Close the front of a bearing housing at the tip of a ladling arm, and hold the cup shaft's front bearing in it. The tip comes within about 23 mm of molten aluminium, many times an hour.

From the housing's front face (inward negative):
1. Housing bore 78 mm; four M8 threads on a 95 mm circle.
2. Shaft 25 mm. Its ball bearing, 25 x 52 x 15, lies from -18 to -3 and must be free to shift a little as the shaft grows warm.
3. A turning hub, 48 mm across, starts at +16.
4. Fumes and splashes must be kept off the bearing. No rubber lasts here.
5. A stalled chain loads the bearing with up to 3.5 kN across the shaft; if the cup catches as well, with about 10 kN.

200 a year.

The stall load should go straight into the housing and leave the bolts alone. So the bearing sits inside an 18 mm long spigot that fills the 78 mm bore, with 13 mm of steel round the ring. Spigot and seat are turned in one chucking, from C45 bar, which keeps them concentric.

The pocket is 0.3 mm deeper than the bearing. The outer ring can move by that much as the shaft lengthens.

In front, the hole narrows to 26 mm round the shaft. A groove there, 33 mm across and 4 wide, holds a ring of braided graphite packing, which stands heat that a rubber lip doesn't. A 72 mm boss gives the groove its depth and ends at +14, 2 mm short of the hub. The flange itself is 116 mm across and 8 thick, with four 9 mm holes for the bolts.

CAD program (OpenSCAD, mm):

```openscad
// Nose flange. Z points outward along the shaft; the housing's front face lies at Z = 106.

$fn = 192;

CLEARANCE_8 = 9;
SLIP = 0.04;  // off a spigot or a journal in a bush
FLOAT = 0.3;  // end play of a shaft that isn't shimmed
EDGE = 1;
B6205 = [25, 52, 15];
LINK_THROAT = 44;
END_BORE = 78;
END_Z = 106;
END_CIRCLE = 95;
NOSE_D = 116;
NOSE_T = 8;
NOSE_BOSS = [72, 120];
NOSE_BEARING_Z = 88;
PACKING = [25, 33, 4];  // a ring of graphite braid round the cup shaft
PACKING_Z = 112;

eps = 0.01;
pocket = NOSE_BEARING_Z + B6205[2] + FLOAT;

function unit(v) = v / norm(v);

// Chamfers the outer corners of a counterclockwise outline.
function chamfered(points, edge) = let (n = len(points)) [
    for (i = [0 : n - 1])
        let (
            at = points[i],
            come = at - points[(i + n - 1) % n],
            go = points[(i + 1) % n] - at
        )
        each come.x * go.y - come.y * go.x > 0
            ? [at - unit(come) * edge, at + unit(go) * edge]
            : [at]
];

module disc(d, z0, z1) {
    translate([0, 0, z0])
        cylinder(d = d, h = z1 - z0);
}

// A turned body about Z through these corners, each a diameter and a height.
module turned(corners, edge) {
    rotate_extrude()
        polygon(chamfered([for (c = corners) [c[0] / 2, c[1]]], edge));
}

difference() {
    turned([
        // outside, going up
        [END_BORE - SLIP, NOSE_BEARING_Z],
        [END_BORE - SLIP, END_Z],
        [NOSE_D, END_Z],
        [NOSE_D, END_Z + NOSE_T],
        [NOSE_BOSS[0], END_Z + NOSE_T],
        NOSE_BOSS,
        // inside, going down
        [B6205[0] + 1, NOSE_BOSS[1]],
        [B6205[0] + 1, pocket + 3],
        [LINK_THROAT + 1, pocket + 3],
        [LINK_THROAT + 1, pocket],
        [B6205[1], pocket],
        [B6205[1], NOSE_BEARING_Z]
    ], EDGE);

    disc(PACKING[1], PACKING_Z, PACKING_Z + PACKING[2]);

    for (a = [0 : 90 : 270])
        rotate([0, 0, a])
            translate([END_CIRCLE / 2, 0, 0])
                disc(CLEARANCE_8, END_Z - eps, END_Z + NOSE_T + eps);
}
```
